Two of the tall plates along a stegosaurus figure's back share one design: about 640 mm high, 0.5 m wide, leaf-shaped and grooved lengthwise on both faces. They lean outward by 35° and 37°. Each is held by a 15 mm steel rod, 550 mm long, whose lowest 80 mm is bonded into a socket on the skeleton. The socket's mouth lies 3 mm below the plate's foot, and the rod leans 8° forward in the plane of the plate, to pass a rib beside it. The foot sits in a matching pocket in the soft body, whose mould tool pulls straight up. The plates stand outdoors where visitors might touch them, and 240 are made a year.

A soft plate is light and harmless to touch, so I cast it in foam around the steel rod, which takes the bending. At 240 a year a mould pays, and the plate lies flat in it: both faces are shallow and lift off easily.

The section is a lens, at most 64 mm thick and thinner toward the edges and the tip. Twelve grooves, up to 5 mm deep, run up each face. The rod reaches about 437 mm above the root, roughly two thirds of the height, and leaves the thin tip soft.

The foot is a wedge. Its keel is 21 mm wide, which leaves 3 mm of foam on each side of the rod. From there its flanks open at 38° to the plate's middle plane. The plates lean by up to 37°, so even the overhanging wall of the pocket stays 1° open to a vertical pull. The foot's bevelled corners open sideways as fast as the flanks, by 0.78 mm for each millimetre of height; at half that, the wall there would undercut the pull by up to about 12°. I ask the body's designer to give both pockets the same corners. The wedge also centres the plate as it is pushed in and closes the glue joint. At the skin the pocket stands up to about 18 mm clear of the plate's thin edges, and flexible sealant fills this groove once the plate is glued in. The hole for the rod follows its 8° slant.

The part in CadQuery (millimetres):

```python
"""Back plate 640. z = 0 is its root, at the body's skin; its foot lies 25.6 mm lower. x runs toward the tail, z toward the tip."""

import math
import cadquery as cq

length, width, thick, trail = 640, 500, 64, -30
PLATE_OUTLINE = [(0, -0.29, 0.29, 1), (0.1, -0.39, 0.38, 1), (0.25, -0.48, 0.46, 0.97), (0.42, -0.53, 0.44, 0.9), (0.58, -0.53, 0.33, 0.8), (0.73, -0.47, 0.19, 0.68),
                 (0.86, -0.37, 0.09, 0.55), (0.95, -0.23, 0.04, 0.4), (1, -0.03, 0.04, 0.2)]  # shares: height, front edge, rear edge, thickness
PLATE_LEVELS = (-0.16, 0, 0.11, 0.22, 0.34, 0.47, 0.6, 0.72, 0.82, 0.9, 0.96, 1)
GROOVE_PITCH, GROOVE_DEPTH, ROOT_ANGLE = 42, 5, 38
CORE = (15, 550, 80)  # diameter, length, plug
CORE_UNDER = 3
CORE_SLANT = 8  # the rod leans forward, so that on the tail it lies beside a hoop


def through(rows, at):
    """The row at this place, on curves that pass through the given rows and never overshoot them."""
    k = min(max(sum(r[0] <= at for r in rows) - 1, 0), len(rows) - 2)
    step = rows[k + 1][0] - rows[k][0]
    t, found = (at - rows[k][0]) / step, []
    for i in range(1, len(rows[0])):
        before, here, after = ((rows[j + 1][i] - rows[j][i]) / (rows[j + 1][0] - rows[j][0]) for j in (max(k - 1, 0), k, min(k + 1, len(rows) - 2)))
        p, q = (2 * a * here / (a + here) * step if a * here > 0 else 0 for a in (before, after))
        found.append((1 + 2 * t) * (1 - t) ** 2 * rows[k][i] + t * (1 - t) ** 2 * p + t * t * (3 - 2 * t) * rows[k + 1][i] + t * t * (t - 1) * q)
    return found


def enclosed(polygons):
    """The solid inside flat polygons."""
    faces = [cq.Face.makeFromWires(cq.Wire.makePolygon(polygon, close=True)) for polygon in polygons]
    return cq.Solid.makeSolid(cq.Shell.makeShell(faces))


def flat(p, q, r, s):
    return abs((q - p).cross(r - p).normalized().dot(s - p)) < 1e-9


def hewn(rings):
    """A solid with flat facets between rings of as many points."""
    facets = [rings[0], rings[-1]]
    for a, b in zip(rings, rings[1:]):
        for k in range(len(a)):
            quad = [a[k - 1], a[k], b[k], b[k - 1]]
            facets += [quad] if flat(*quad) else [quad[:3], [quad[0], *quad[2:]]]
    return cq.Workplane(obj=enclosed(facets))


def plate_section(height):
    """A lens with grooves on both faces, across a plate at this height."""
    front, rear, full = through(PLATE_OUTLINE, max(height, 0) / length)
    count = max(round(width / GROOVE_PITCH), 4)
    spots = [(0, 0), (0.1, 0), *((0.1 + 0.8 * (k + step) / count, step < 1) for k in range(count) for step in (0.3, 1)), (1, 0)]
    face = [(trail * (max(height, 0) / length) ** 2 + width * (front + s * (rear - front)),
             full * (thick / 2 * (0.2 + 0.8 * (4 * s * (1 - s)) ** 0.7) - GROOVE_DEPTH * deep * min(thick / 60, 1))) for s, deep in spots]
    outline = [(face[0][0] - 3 * full, 0), *face, (face[-1][0] + 3 * full, 0), *((x, -y) for x, y in face[::-1])]
    return [cq.Vector(x, y, height) for x, y in outline]


def root_rings():
    """Keel and shoulder of the wedge with which a plate sits in the back. Its corners open sideways as fast as its flanks, so that the pocket's tool draws."""
    deep, keel = 0.4 * thick, CORE[0] / 2 + 3
    high = 0.16 * thick + 6
    grow = (deep + high) * math.tan(math.radians(ROOT_ANGLE))
    long = 0.31 * width - 0.7 * grow
    corners = [(1, 0.4), (0.6, 1), (-0.6, 1), (-1, 0.4), (-1, -0.4), (-0.6, -1), (0.6, -1), (1, -0.4)]
    return [[cq.Vector(a * (long + out), b * keel + math.copysign(out, b), z) for a, b in corners] for out, z in ((0, -deep), (grow, high))]


leaf = hewn([plate_section(length * share) for share in PLATE_LEVELS])

# the foot is cut to the wedge
keel, shoulder = root_rings()
wide = [[cq.Vector(p.x * 3, p.y * 9, z) for p in shoulder] for z in (shoulder[0].z + 4, 1000)]
plate = leaf.intersect(hewn([keel, shoulder, *wide]))

# the socket's mouth lies CORE_UNDER below the keel, measured along the core
d, core_length, plug = CORE
mouth = keel[0].z / math.cos(math.radians(CORE_SLANT)) - CORE_UNDER
core = (
    cq.Workplane("XY")
    .workplane(offset=mouth - plug)
    .circle(d / 2)
    .extrude(core_length)
    .rotate((0, 0, 0), (0, 1, 0), -CORE_SLANT)
)

result = plate.cut(core)
```
